Design the finger that stops a saw's swivelling head at its two end angles. It hinges on an 8 mm pin in a slot 20.2 mm wide, whose floor is 9.1 mm below the pin's axis and which reaches 16 mm behind it. Two lugs on the head meet the finger's opposite sides; their faces are machined for a width of exactly 20 mm, begin 26 mm behind the pin, and cover heights from 9 mm below its axis to at least 3 mm below it. Either lug may push with 700 N. An operator must be able to fold the finger forward by hand, clear of both lugs. Chips and coolant reach it. Output is 1,200 a year.

Its width is a gauge: any wear changes the stop angles. I choose C45, milled from 20 mm bright square bar, so that the two working sides are already to size.

The finger is 18 mm high and reaches 36 mm behind the pin. That gives each lug 10 mm of length and about 6 mm of height to bear on, or 700 / 60 = 12 MPa.

Its pin end is a half round of 9 mm radius. Centred on the pin, it clears the slot's floor by 0.1 mm. The hole's play lets it sink by just as much, so it may brush the floor as it turns, but it can also rise 0.2 mm from there and does not jam. One of its two flat sides rests on the floor in either position. The 8.2 mm hole turns freely on the pin even when dirty.

Between slot and lug the finger overhangs about 15 mm. The bending stress is 700 x 15 / 1200 = 9 MPa, so it does not yield visibly at the stop. Rounded tip corners of 3 mm spare the fingers.

CAD program (OpenSCAD, mm):

```openscad
// Stop finger. Lies between the head's two lugs; it flips over, out of their way.
// Drawn in its place on the saw: x runs along the pin, y to the rear and z up.
// The pin's axis lies at y = -124, z = 480.

$fn = 96;

FINGER_X = [-141, -121];
FINGER_PIN = [-124, 480];  // y, z
FINGER_R = 9;
FINGER_TIP = -88;
TIP_R = 3;
PIN_HOLE_D = 8.2;
eps = 0.01;

// Extrudes a (y, z) profile along x, from lo to hi.
module prism_x(lo, hi) {
    translate([lo, 0, 0])
        rotate([90, 0, 90])
            linear_extrude(height = hi - lo)
                children();
}

module finger_profile() {
    hull() {
        translate(FINGER_PIN)
            circle(r = FINGER_R);
        for (side = [-1, 1])
            translate([FINGER_TIP - TIP_R, FINGER_PIN[1] + side * (FINGER_R - TIP_R)])
                circle(r = TIP_R);
    }
}

difference() {
    prism_x(FINGER_X[0], FINGER_X[1])
        finger_profile();
    prism_x(FINGER_X[0] - eps, FINGER_X[1] + eps)
        translate(FINGER_PIN)
            circle(d = PIN_HOLE_D);
}
```
